A toy quadcopter's battery pack needs a lid that shuts in the cell and locates the pack on the frame. From the middle of the frame's flat belly, z up, the pack's tub has an opening of 32.4 x 45.8 mm with corners of 3.7 mm radius and its rim at z = 0, narrowing downward by 4° a side, and four posts at (±13.6, ±15) mm whose tops are at -1.9, for 1.4 mm screws with heads 2.7 mm across and 1.16 mm high. The cell, 20.5 x 37 mm and centred at y = -2.5, may swell up to z = 2.3. Above it the frame has a pocket, 22.5 x 39.3 mm at its roof at z = 3.15, widening downward by 1° a side. Latch tongues 9 mm wide, at x = ±16.2 to ±17, move 1.2 mm inward. A plug, 5.8 x 3.8 mm at y = 20.2, passes up through the lid; its grip rib, 7.4 mm wide, tops out at -0.8. In a 1 m fall the 13 g cell brings 0.13 J. Yearly need: 200,000.

Two jobs meet here: keeping fingers off the cell, and taking the pack's side loads. A hump over the cell does both. It is 22.2 x 39.0 mm at its top and fits the frame's pocket with 0.15 mm of play all round, while the room inside leaves the cell space to swell.

The lid is moulded in PP, 0.7 mm thick throughout. PP gives under the cell's blow in a fall instead of cracking.

The plate lies flush in the tub's rim with 0.15 mm of play at the top and 0.10 mm at its lower edge, as the tub narrows downward. Notches at the sides leave the latch tongues their 1.2 mm of travel. A 6.2 mm slot, open to the rear, lets the plug through but covers 0.6 mm of its grip rib on each side, so the plug can't rise.

At the screws the plate dips into four cups that rest on the posts. The heads then end just below the surface and don't touch the frame.

The model, in CadQuery:

```python
"""Battery lid. Lies flush in the rim of the pack's tub (DOOR below), covers the cell and holds the plug down by its rib.
The frame's belly, z = 0 in the brief, is at z = 21 (BELLY) here."""

import math
import cadquery as cq

BELLY = 21
WALL = 0.8
DRAFT = 1
CORNERS = ((-1, -1), (1, -1), (1, 1), (-1, 1))  # the craft's own front right, front left, rear left, rear right
FIT = 0.2  # play between mouldings that slip together or latch
CLEAR_D = 1.6
COUNTERBORE_D = 2.9
DOOR = (34, 47.4)
DOOR_Z = 14.5
DOOR_CORNER = 4.5
CELL_Y = -2.5
CELL_Z = DOOR_Z + WALL
CELL_ROOM = (20.8, 37.6, 8)  # the cell can swell by 0.5
LID_T, HUMP_ROUND, PACK_PLAY = 0.7, 1, 0.15
LID_Z = BELLY - LID_T
PACK_SCREWS, PACK_SEAT = [(a * 13.6, b * 15) for a, b in CORNERS], 19.8
LATCH_W = 9
LATCH_SLIT = 1
LATCH_TRAVEL = 1.2
POWER_Y = 20.2
POWER_BODY = (5.8, 3.8, 5.6)


def tan(degrees):
    return math.tan(math.radians(degrees))


def rounded(length, width, corner):
    """A rectangle with rounded corners about the origin."""
    return cq.Sketch().rect(length, width).vertices().fillet(corner)


def pins(d, tip, root):
    """Drafted bosses or core pins at the pack's screws, d across at their tips."""
    return (
        cq.Workplane("XY", origin=(0, 0, tip))
        .pushPoints(PACK_SCREWS)
        .circle(d / 2)
        .extrude(root - tip, taper=-0.6)
    )


def cell_room(more, root):
    """The room for the upper part of the cell, grown by more, and widening down to the height root."""
    top = CELL_Z + CELL_ROOM[2] + more
    grown = more + (top - root) * tan(DRAFT)
    return (
        cq.Workplane("XY", origin=(0, CELL_Y, root))
        .placeSketch(rounded(CELL_ROOM[0] + 2 * grown, CELL_ROOM[1] + 2 * grown, 0.3 + grown))
        .extrude(top - root, taper=DRAFT)
    )


def hump(more, root):
    return cell_room(more, root).faces(">Z").edges().fillet(HUMP_ROUND - LID_T + more - 0.05)


inset = WALL + PACK_PLAY
plane = cq.Workplane("XY", origin=(0, 0, LID_Z))
latch_slots = (
    plane.pushPoints([(-DOOR[0] / 2, 0), (DOOR[0] / 2, 0)])
    .placeSketch(rounded(2 * (WALL + LATCH_TRAVEL), LATCH_W + 2 * LATCH_SLIT, 0.5))
    .extrude(LID_T)
)
power_notch = (
    plane.pushPoints([(0, POWER_Y + POWER_BODY[1] / 2)])
    .placeSketch(rounded(POWER_BODY[0] + 2 * FIT, 2 * (POWER_BODY[1] + FIT), FIT))
    .extrude(LID_T)
)
screw_holes = cq.Workplane("XY").pushPoints(PACK_SCREWS).circle(CLEAR_D / 2).extrude(BELLY)

lid = (
    plane.placeSketch(rounded(DOOR[0] - 2 * inset, DOOR[1] - 2 * inset, DOOR_CORNER - inset))
    .extrude(LID_T)
    .cut(latch_slots)
    .cut(power_notch)
    .union(hump(LID_T, LID_Z))
    .cut(hump(0, LID_Z))
    .union(pins(COUNTERBORE_D + 2 * LID_T, PACK_SEAT - LID_T, LID_Z))
    .cut(screw_holes)
    .cut(pins(COUNTERBORE_D, PACK_SEAT, BELLY))
)

result = lid
```
